A small linear actuator slides the sleeve that changes a nozzle from jet to fog. The post passes its push to the sleeve.

- Seat: a flat on the sleeve, 18.9 mm wide, with two M5 threads 36 mm apart along the direction of travel. Measure from the midpoint between them.
- Actuator end: a fork with an 11 mm slot and a 6 mm pin, 37 mm above the seat and over the midpoint.
- Force: 580 N at most, either way along the travel.
- A lock nut on the same flat comes within 25.5 mm of the midpoint, on the rear side.
- Spray and dirt; 1,500 needed yearly.

With the pin 37 mm above its seat, the post is a short lever: 580 N tips it with 21 N m. One profile in 10 mm thick 6061-T6 does the job. It is milled in a single outline, and the thickness leaves 0.5 mm each side in the fork.

The upright is 18 mm wide along the push. At its root it bends to 580 × 32 / 540 = 34 MPa. The foot is 48 mm long and 5 mm thick, which just clears the lock nut. Tipping about the foot's end pulls the far screw with roughly 500 N, an easy load for an M5.

The weakest place is the foot at the near screw's hole. If only the foot's end bears, it sees 570 N × 6 / 19 = 180 MPa, under the alloy's yield of about 275. Fillets of 4.2 mm ease the corner to the upright and still leave room for a screw head. The pin hole is 6.2 mm, and the top is rounded round it to turn in the fork.

The model, in CadQuery:

```python
"""Sleeve post, drawn lying on its side: x runs along the travel, y up from the seat, z through the thickness.

The midpoint between the seat's threads is at (0, 0, 5).
"""

import cadquery as cq

CLEAR = {3: 3.4, 4: 4.5, 5: 5.5, 6: 6.6}
LUG_PIN = (54, 81)
SLEEVE_FLAT = 44
POST_T, POST_R, POST_FOOT, POST_FOOT_T, POST_SCREWS, PIN_HOLE = 10, 9, 48, 5, 18, 6.2

POST_H = LUG_PIN[1] - SLEEVE_FLAT
POST_SHAPE = [(-POST_FOOT / 2, 0), (POST_FOOT / 2, 0), (POST_FOOT / 2, POST_FOOT_T), (POST_R, POST_FOOT_T), (POST_R, POST_H + POST_R),
              (-POST_R, POST_H + POST_R), (-POST_R, POST_FOOT_T), (-POST_FOOT / 2, POST_FOOT_T)]
POST_HOLES = [(x, 0) for x in (-POST_SCREWS, POST_SCREWS)]

post = (
    cq.Workplane("XY")
    .polyline(POST_SHAPE).close()
    .extrude(POST_T)
    .edges("|Z and >Y").fillet(POST_R - 1)
    .edges("|Z")
    .edges(cq.selectors.BoxSelector((-POST_R - 1, POST_FOOT_T - 1, 0), (POST_R + 1, POST_FOOT_T + 1, POST_T)))
    .fillet(4.2)
    .faces(">Z").workplane(origin=(0, POST_H, POST_T))
    .hole(PIN_HOLE)
    .faces("<Y").workplane(origin=(0, 0, POST_T / 2))
    .pushPoints(POST_HOLES)
    .hole(CLEAR[5], POST_FOOT_T + 1)
)

result = post
```
